- Lines the viewing slot of a laser scanner on top of a mobile robot, hides what lies behind, and carries the front of the removable top cover.
- Datum: the scanner's middle on the steel top plate; distances ahead, behind and up.
- Scanner: 116 wide, 100 deep, 58 high; sees 60° to each side. Its cable leaves rearward 30 mm up and needs a bushing for a 25 mm hole.
- Slot in the outer skin: 372 mm wide.
- Top plate: M5 threads at x = ±208, 35 ahead and 53 behind.
- Top cover, about 3 kg: two tabs with M5 nuts come to rest 84 mm up, at x = ±102, 95 ahead. They are screwed from below by hand.
- Two screws in the top plate at x = ±160, 39 ahead, must be reachable by a straight driver from above.
- Indoors, dusty; 300 a year.

This is a light hood with an open front, so I fold it from one blank of 2 mm 5052 aluminium. Matt black powder keeps reflections near the scanner low.

The side walls stand 380 mm apart outside, just behind the edges of the 372 mm slot. They end 57 mm ahead of the scanner's middle. Its 60° ray only reaches them at 188 / tan 60° = 109 mm, so they stay out of view.

The roof's top lies 84 mm up, where the cover's tabs land. A tongue runs 109 mm ahead to carry the two thumb-screw holes, with 14 mm of metal beyond their centres.

Each side wall turns out into a 26 mm foot with two 5.5 mm holes. The rear wall closes the back and holds the cable bushing. Two 14 mm holes in the roof let the driver through to the screws below.

The model, in build123d:

```python
"""Slot liner. Drawn with the underside of its roof on z = 0 and y to the rear; the scanner's middle on the top plate lies at (0, -475, -82)."""

from build123d import *

WALL = 4  # thermoformed covers
BOND = 0.15  # glue line; the thin skins bend to their panel while it cures
SHOULDER_Z = 1156
NOSE_Y, BROW_Y = -644, -544
WAIST_Z = 531
KEY_HOLE = 14  # lets a straight driver and its screw through
SHEET = 5
ROOF_Z = 1145
ROOF_TOP = ROOF_Z + SHEET
LID_T = 2
LINER_X, LINER_YS, LINER_Z, THUMB_AT = 190, (-532, -400), 1234, (102, -570)
SCANNER_PLUG_Z = 30
BODY_CENTRE = (0, -150, 700)
FAR = 2000
X, Y, Z = Vector(1, 0, 0), Vector(0, 1, 0), Vector(0, 0, 1)
SIDES = (-1, 1)


def facet(a, b, c, inside=BODY_CENTRE):
    """The plane through three corners, facing out of the robot."""
    a = Vector(a)
    normal = (Vector(b) - a).cross(Vector(c) - a)
    return facing(a, normal if normal.dot(a - Vector(inside)) > 0 else -normal)


def facing(origin, normal):
    """A plane whose x runs level."""
    level = Z.cross(Vector(normal).normalized())
    return Plane(origin, x_dir=level if level.length > 1e-6 else X, z_dir=normal)


def along(a, b, way, inside=BODY_CENTRE):
    """The facet through two corners that runs along a direction."""
    return facet(a, b, Vector(a) + Vector(way), inside)


def on_facet(plane, x=None, y=None, z=None):
    """The point of a facet of which two coordinates are given."""
    known = Vector(x or 0, y or 0, z or 0)
    way = Vector(x is None, y is None, z is None)
    return known + way * ((plane.origin - known).dot(plane.z_dir) / way.dot(plane.z_dir))


def whole(half):
    """A symmetric outline from its right half."""
    return [*half, *((-x, v) for x, v in reversed(half) if x)]


def paired(*points):
    return [(s * x, *rest) for x, *rest in points for s in SIDES]


def outline_of(points, radius=0):
    """A sketch from its corners, rounded."""
    turn = sum(a[0] * b[1] - b[0] * a[1] for a, b in zip(points, [*points[1:], points[0]]))
    with BuildSketch() as sketch:
        Polygon(*(points if turn > 0 else points[::-1]), align=None)
        if radius:
            fillet(sketch.vertices(), radius)
    return sketch.sketch


def holes(d, points):
    with BuildSketch() as sketch:
        with Locations(*points):
            Circle(d / 2)
    return sketch.sketch


def rod(d, start, way, length):
    return Solid.make_cylinder(d / 2, length, facing(start, way))


def bores(d, points, z0=-FAR, z1=FAR):
    return [rod(d, (*p, z0), Z, z1 - z0) for p in points]


def plate(thickness, outline, *cutouts):
    """A flat piece: its outline less holes and windows."""
    with BuildPart() as part:
        with BuildSketch():
            add(outline)
            for cutout in cutouts:
                add(cutout, mode=Mode.SUBTRACT)
        extrude(amount=thickness)
    return part.part


def flange(a, b, thickness, *legs):
    """Bends and legs (angle, straight length) that go on from the edge a-b of a flat, to its right; the inside radius is 1.5 thicknesses."""
    a, b, up, solids = Vector(a), Vector(b), Z, []
    edge = (b - a).normalized()
    for angle, length in legs:
        hinge = Axis(a + up * thickness * (2.5 if angle > 0 else -1.5), -edge if angle > 0 else edge)
        solids.append(Solid.revolve(Face(Wire.make_polygon([a, b, b + up * thickness, a + up * thickness])), abs(angle), hinge))
        spin = Axis((0, 0, 0), hinge.direction)
        a, b = (hinge.position + (p - hinge.position).rotate(spin, abs(angle)) for p in (a, b))
        up = up.rotate(spin, abs(angle))
        run = edge.cross(up) * length
        solids.append(Solid.extrude(Face(Wire.make_polygon([a, b, b + up * thickness, a + up * thickness])), run))
        a, b = a + run, b + run
    return solids


CENTRE_FACE = along((0, NOSE_Y, WAIST_Z), (0, BROW_Y, SHOULDER_Z), X)
CLEAT_REACH = 28


def cleat_place(face, z, up, x=None, y=None, reach=CLEAT_REACH):
    """A cleat's place: its screw stands `reach` inside the cover's wall, and its x points at the wall."""
    out = Vector(face.z_dir.X, face.z_dir.Y, 0).normalized()
    return Plane(on_facet(face.offset(-WALL - BOND), x=x, y=y, z=z) - out * reach, x_dir=out, z_dir=up).location


NOSE_TOP_CLEATS = [cleat_place(CENTRE_FACE, ROOF_Z, -Z, x=s * 160) for s in SIDES]
GROMMET_HOLE = 25


def spots(places):
    return [(p.position.X, p.position.Y) for p in places]


LINER_SCREWS = [(s * (LINER_X + 18), y) for s in SIDES for y in (LINER_YS[0] + 22, LINER_YS[1] - 22)]

bend, (y0, y1) = 2.5 * LID_T, LINER_YS
x, drop = LINER_X - bend, LINER_Z - ROOF_TOP
with BuildPart() as liner:
    add(plate(LID_T, outline_of(whole([(125, THUMB_AT[1] - 14), (150, y0), (x, y0), (x, y1)])), holes(5.5, paired(THUMB_AT)), holes(KEY_HOLE, spots(NOSE_TOP_CLEATS))))
    add(flange((x, y0), (x, y1), LID_T, (-90, drop - 2 * bend), (90, 26)))
    add(flange((-x, y1), (-x, y0), LID_T, (-90, drop - 2 * bend), (90, 26)))
    add(flange((x - 3, y1), (3 - x, y1), LID_T, (-90, drop - bend - 2)))
    add(bores(5.5, LINER_SCREWS), mode=Mode.SUBTRACT)
    add(rod(GROMMET_HOLE, (0, y1 - 10, LID_T + SCANNER_PLUG_Z - drop), Y, 30), mode=Mode.SUBTRACT)

result = liner.part
```
